When a robot raises its table under a book bin, two pins on the table must find the bin and then hold it in place. This is the part in the bin that receives a pin.

- Pin: 20 mm across, 15 tall, its top bevelled 4 mm at 45°. The pins stand 400 mm apart.
- The robot may stop 10 mm off.
- The two places on the bin are set by welding, and their distance may be 2 mm out.
- Sits in a mild steel tube with 2 mm walls, through a 40 mm hole in the underside. From the underside to the inside of the upper wall is 18 mm.
- Nothing may stand below the underside, which rests on the table.
- Load: 580 N downward on the pin while the bin slides into place, then 300 N sideways.
- 200 a year.

The pin's tip is 12 mm across, so the mouth must be wide to catch it 10 mm off. I open it to 36.9 mm, which catches 12 mm off and leaves a 1.5 mm rim at the bottom. The cone narrows over 7 mm of height. That is a slope of about 45°, steep enough for the bin to slide down it under its own weight.

Above the cone a straight bore of 22.5 mm holds the pin. It gives 1.25 mm of play each side, so two sockets together accept a distance that is 2.5 mm out. The pin's straight part overlaps this bore by 4 mm: 300 / (20 × 4) is under 4 MPa.

The ring is turned and bored from S235 bar, which welds to the tube. Outside it is 39.9 mm, a sliding fit in the hole. At 18 mm high it stops against the upper wall with its mouth flush below.

CAD program (build123d, mm):

```python
"""Socket."""

from build123d import *

RAIL_H, TUBE_WALL = 20, 2


def outline(points, plane=Plane.XZ):
    with BuildSketch(plane) as sketch:
        Polygon(*points, align=None)
    return sketch.sketch


SOCKET_D, SOCKET_BORE = 40, 22.5  # the funnel finds a dock pin that is 12 off, and the bores a welded pitch that is 2.5 off

top, r, bore = RAIL_H - TUBE_WALL, SOCKET_D / 2 - 0.05, SOCKET_BORE / 2
with BuildPart() as socket:
    revolve(outline([(r - 1.5, 0), (r, 0), (r, top - 0.5), (r - 0.5, top), (bore, top), (bore, 7)]), Axis.Z)

result = socket.part
```
